A camera has to look along a robot's charging plug and keep its place to that plug when the head is taken apart. Its carrier is clamped between a flat adapter, 66 mm across, and the plug's bracket. From the adapter's centre, with x along the plug, four M4 screws pass at 18 mm on both axes, and two 4 mm dowels stand at (20, -8) and (-20, 8) mm.

The camera weighs 20 g and hangs on the adapter's side of the carrier by two M3 threads, 5 mm deep, at (93, ±9). Its lead, 3.5 mm thick, crosses to the bracket's side somewhere between x = 40 and 65. A cover's inner face stands at x = 103, and the bracket's side must stay flat. Build rate: 100 a year, for indoor use.

Everything lies in one plane, so the carrier is a flat plate: 4 mm 6061-T6, laser-cut, countersunk and anodised black, with the dowel holes milled last. A 10 µm film would narrow them from 4.02 to 4.01 mm, and an m6 dowel may be 4.012 mm thick. A 50 mm square is clamped between adapter and bracket, and a 30 mm tongue runs out to x = 101, 2 mm short of the cover.

The dowels pass through the plate into the bracket, so camera and plug are placed by the same two pins. One hole is round, 4.02 mm. The other is a slot 1 mm longer that points at the first, so the 43 mm spacing needn't be exact. The play turns the plate by no more than 0.02 / 43, about 0.03°.

The camera's weight bends the 60 mm overhang by less than 0.002 mm, so 4 mm is stiff enough. It also sinks the M3 countersunk heads flush and leaves an M3 x 8 with 4 mm of thread in the camera. A 20 x 5 mm slot passes the lead.

The model, in FreeCAD:

```python
"""Camera plate. It is clamped between adapter and bracket, so that camera and plug keep their places to each other.
x and y run from the adapter's centre; z counts from the centre of the arm's wrist, so the plate lies from 123, on the adapter, to 127, under the bracket."""

import math
import FreeCAD as App
import Part
from FreeCAD import Vector

METRIC = {2: dict(pitch=0.4, core=1.6, clear=2.4, head=3.8), 3: dict(pitch=0.5, core=2.5, clear=3.4, head=5.5), 4: dict(pitch=0.7, core=3.3, clear=4.5, head=7),
          5: dict(pitch=0.8, core=4.2, clear=5.5, head=8.5), 6: dict(pitch=1, core=5, clear=6.6, head=10), 8: dict(pitch=1.25, core=6.8, clear=9, head=13)}
SUNK = {3: 6.72, 4: 8.96, 5: 11.2, 8: 17.92}  # ISO 10642 heads
DOWEL_SLIP = 0.02
DOWEL_RUN = 1  # a slot is so much longer than its dowel is thick
CLOCK = dict(d=4, deep=4)  # the dowels' diameter; the depth isn't used here
ADAPTER = dict(flats=66, end=123, screws=36, head_at=116, dowels=[(20, -8), (-20, 8)], dowel=14, deep=6)  # the dowels hold camera plate and bracket to each other; the second stands in a slot in both
CAMERA_PLATE = dict(t=4, side=50, corner=8, tongue=30, end=101, slot=(42, 62, 5), screws=[(93, -9), (93, 9)])


def ring_of(d, angles):
    """Points on a circle: at the given angles, or so many of them from 0."""
    angles = [360 * k / angles for k in range(angles)] if isinstance(angles, int) else angles
    return [(d / 2 * math.cos(math.radians(a)), d / 2 * math.sin(math.radians(a))) for a in angles]


def pin(d, low, high):
    return Part.makeCylinder(d / 2, high - low, Vector(0, 0, low))


def on(tool, points, z=0):
    """Copies of the tool at the points."""
    return [tool.translated(Vector(x, y, z)) for x, y in points]


def rounded(corners):
    """An outline from clockwise, square corners: x, y, radius."""
    corners = corners[::-1]
    points = [Vector(x, y, 0) for x, y, r in corners]
    arcs = []
    for i, (x, y, r) in enumerate(corners):
        p = points[i]
        back = (points[i - 1] - p).normalize()
        ahead = (points[(i + 1) % len(points)] - p).normalize()
        middle = p + (back + ahead) * (r * (1 - math.sqrt(0.5)))
        arcs.append((p + back * r, middle, p + ahead * r))
    edges = []
    for i, (start, middle, end) in enumerate(arcs):
        edges.append(Part.Arc(start, middle, end).toShape())
        edges.append(Part.LineSegment(end, arcs[(i + 1) % len(arcs)][0]).toShape())
    return Part.Face(Part.Wire(edges))


def slot(a, b, d, t):
    """A slot of width d between the centres of its ends, from their z up."""
    along = (b - a).normalize() * (d / 2)
    side = Vector(-along.y, along.x, 0)
    outline = Part.Wire([
        Part.LineSegment(a - side, b - side).toShape(),
        Part.Arc(b - side, b + along, b + side).toShape(),
        Part.LineSegment(b + side, a + side).toShape(),
        Part.Arc(a + side, a - along, a - side).toShape(),
    ])
    return Part.Face(outline).extrude(Vector(0, 0, t))


def countersunk(size, deep):
    """The hole for an ISO 10642 screw, from z = 0 down."""
    r, clear = SUNK[size] / 2, METRIC[size]["clear"] / 2
    head = Part.makeCone(clear, r, r - clear, Vector(0, 0, clear - r))
    return head.fuse(pin(2 * clear, -deep, clear - r))


PAD_END = ADAPTER["end"] + CAMERA_PLATE["t"]


def head_slot():
    """The centres of the ends of the second dowel's slot, which points at the first dowel."""
    first, second = (Vector(x, y, 0) for x, y in ADAPTER["dowels"])
    along = (first - second).normalize()
    return [second + along * (way * DOWEL_RUN / 2) for way in (1, -1)]


def head_dowel_seats(t):
    """A round hole and a slot for the adapter's dowels, through a plate from z = 0 up."""
    d = CLOCK["d"] + DOWEL_SLIP
    return on(pin(d, 0, t), ADAPTER["dowels"][:1]) + [slot(*head_slot(), d, t)]


def camera_plate_corners():
    c = CAMERA_PLATE
    a, b, end = c["side"] / 2, c["tongue"] / 2, c["end"]
    corner = c["corner"]
    return [(end, b, 3), (end, -b, 3), (a, -b, 2), (a, -a, corner - 1), (-a, -a, corner), (-a, a, corner), (a, a, corner - 1), (a, b, 2)]


c = CAMERA_PLATE
t = c["t"]
base = Vector(0, 0, ADAPTER["end"])

plate = rounded(camera_plate_corners()).extrude(Vector(0, 0, t)).translated(base)

low, high, width = c["slot"]
opening = slot(Vector(low + width / 2, 0, 0), Vector(high - width / 2, 0, 0), width, t)
plate = plate.cut(opening.translated(base))

for tool in on(pin(METRIC[4]["clear"], 0, t), ring_of(ADAPTER["screws"], 4), ADAPTER["end"]):
    plate = plate.cut(tool)
for tool in head_dowel_seats(t):
    plate = plate.cut(tool.translated(base))
for tool in on(countersunk(3, t), c["screws"], PAD_END):
    plate = plate.cut(tool)

result = plate
Part.show(result)
```
